Three rollers fly outward in a kart's engine pulley and push this part, which passes their thrust to the sliding sheave. Take the face they roll on as datum. Each roller is 27 mm in diameter and 44 mm long, lies crosswise, and moves its centre from radius 38.3 to 53 mm; it presses down with up to 815 N and sideways with 150 N, and must not skew. The part fits a hub with a 51.9 mm neck above a 54 mm shoulder. Below it, the sheave's back is a 13° cone that rises outward and lies 11.5 mm under the datum at radius 65 mm. A cover's skirt leaves a radius of 69.5 mm. It works dry in belt dust, and 30,000 are needed each year.

One stamping does three jobs: track, side guide and support. It is S355MC sheet of 2.5 mm, the cold-forming grade, which bends cold to the 2 mm radius below and can be welded to hub and sheave. A progressive tool suits the volume.

Three arms spread from a 52 mm hole. Each carries a channel 44.4 mm wide inside, leaving the roller 0.2 mm at each end so that it cannot skew. The sides stand 7 mm above the track and run from radius 32 to 58 mm, past both ends of the contact line at 38.3 and 53 mm. They also take the 150 N side load.

At radius 64 mm each arm turns down into a foot 24 mm wide that stands on the sheave's cone. The arm is thus held at both ends under the 815 N, not as a cantilever from the hub. All bends have a 2 mm inside radius.

The part in FreeCAD (millimetres):

```python
"""Roller plate. z = 0 is its underside, on the hub's shoulder; the face that the rollers roll on is at z = 2.5."""

import FreeCAD as App
import Part
from FreeCAD import Vector
from math import cos, hypot, radians, sin, sqrt, tan

BELT_W = 22.2
CORD = 2.8
FLANK = 13  # half the angle of the grooves and of the seated belt
LOW_DRIVER = 37
HIGH = 65.5
IDLE_GAP = 1.5
TAPER = tan(radians(FLANK))
PITCH_W = BELT_W - 2 * CORD * TAPER
DRIVER_TRAVEL = IDLE_GAP + 2 * (HIGH - LOW_DRIVER) * TAPER
SHEET = 2.5
SHEAVE_H, SHEAVE_T, CONE_START = 14, 4, 28  # heavy sheet, as the belt bends it at its weld once a turn
COVER_TOP = 92
COVER_T = 3
HUB_NECK_D = 52
ROLLER_D = 27
WAIST_D = 16
WAIST_L = 15.6
RAMP = 45
RAMP_KNEE = 38.5
RAMP_T = 8
TRACK_W, TRACK_BEND, TRACK_ROOT, TRACK_WEB = 44.4, 2, 28, 33  # roller plate
LUG_FROM, LUG_TO, LUG_H, FOOT_R, FOOT_W = 32, 58, 7, 64, 24  # its channel sides and feet
RAMP_SLOPE = tan(radians(RAMP))
NOSE = PITCH_W - 2 * (HIGH - CONE_START) * TAPER  # the hub's nose stops the sheaves this far apart
MOVABLE_Z = SHEAVE_H + NOSE + DRIVER_TRAVEL
PLATE_Z = COVER_TOP - COVER_T - RAMP_T  # underside of the drive plate, and the hub's stop at idle
ROLLER_R = sqrt(HUB_NECK_D**2 - WAIST_L**2) / 2 + ROLLER_D / 2  # at idle the flanges lie on the hub
ROLLER_Z = PLATE_Z - (ROLLER_R - RAMP_KNEE) * RAMP_SLOPE - WAIST_D / 2 / cos(radians(RAMP))
TRACK_Z = ROLLER_Z - ROLLER_D / 2
FOOT_H = TRACK_Z - MOVABLE_Z - (hypot(FOOT_R, FOOT_W / 2) - CONE_START) * TAPER - SHEAVE_T / cos(radians(FLANK))
THIRDS = (0, 120, 240)


def polar(r, angle):
    return r * cos(radians(angle)), r * sin(radians(angle))


def three_arms(half, web):
    """Corners (x, y) of a plate: half an arm from root to tip, mirrored and repeated, with a web between the arms."""
    arm = [(x, -y) for x, y in half] + half[::-1] + [polar(web, 60)]
    return [
        (x * cos(radians(a)) - y * sin(radians(a)), x * sin(radians(a)) + y * cos(radians(a)))
        for a in THIRDS
        for x, y in arm
    ]


def upright_edges(body, r):
    """Vertical edges at a distance r from the axis."""
    return [
        e
        for e in body.Edges
        if e.BoundBox.ZLength > 1 and abs(hypot(e.CenterOfMass.x, e.CenterOfMass.y) - r) < 0.01
    ]


def edges_at(body, *middles):
    """Edges with their middles at the given points."""
    return [e for e in body.Edges if any(e.CenterOfMass.distanceToPoint(Vector(*m)) < 0.01 for m in middles)]


side, knee = TRACK_W / 2 + SHEET, FOOT_R - SHEET - TRACK_BEND
corners = [
    Vector(x, y, 0) for x, y in three_arms([(TRACK_ROOT, FOOT_W / 2), (knee, FOOT_W / 2)], TRACK_WEB)
]
plate = Part.Face(Part.makePolygon(corners + corners[:1])).extrude(Vector(0, 0, SHEET))
plate = plate.makeFillet(12, upright_edges(plate, TRACK_WEB))
plate = plate.makeFillet(2, upright_edges(plate, hypot(TRACK_ROOT, FOOT_W / 2)))
plate = plate.cut(Part.makeCylinder(HUB_NECK_D / 2, SHEET))

# the channel that guides a roller
lug_mid = (LUG_FROM + LUG_TO) / 2
groove = Part.makeBox(LUG_TO - LUG_FROM, TRACK_W, LUG_H, Vector(LUG_FROM, -TRACK_W / 2, SHEET))
groove = groove.makeFillet(
    TRACK_BEND, edges_at(groove, (lug_mid, -TRACK_W / 2, SHEET), (lug_mid, TRACK_W / 2, SHEET))
)
channel = Part.makeBox(LUG_TO - LUG_FROM, 2 * side, SHEET + LUG_H, Vector(LUG_FROM, -side, 0))
channel = channel.makeFillet(TRACK_BEND + SHEET, edges_at(channel, (lug_mid, -side, 0), (lug_mid, side, 0)))
channel = channel.cut(groove)

# the foot that stands on the sheave
foot_z = SHEET - FOOT_H
hollow = Part.makeBox(FOOT_R - SHEET - LUG_TO, FOOT_W, FOOT_H - SHEET, Vector(LUG_TO, -FOOT_W / 2, foot_z))
hollow = hollow.makeFillet(TRACK_BEND, edges_at(hollow, (FOOT_R - SHEET, 0, 0)))
foot = Part.makeBox(FOOT_R - LUG_TO, FOOT_W, FOOT_H, Vector(LUG_TO, -FOOT_W / 2, foot_z))
foot = foot.makeFillet(TRACK_BEND + SHEET, edges_at(foot, (FOOT_R, 0, SHEET)))
foot = foot.cut(hollow)

arm = channel.fuse(foot).removeSplitter()
lug_ends = [(x, y, SHEET + LUG_H) for x in (LUG_FROM, LUG_TO) for y in (SHEET / 2 - side, side - SHEET / 2)]
toes = [(FOOT_R - SHEET / 2, y, foot_z) for y in (-FOOT_W / 2, FOOT_W / 2)]
arm = arm.makeFillet(2, edges_at(arm, *lug_ends, *toes))
for angle in THIRDS:
    plate = plate.fuse(arm.rotated(Vector(0, 0, 0), Vector(0, 0, 1), angle))

result = plate.removeSplitter()
Part.show(result)
```
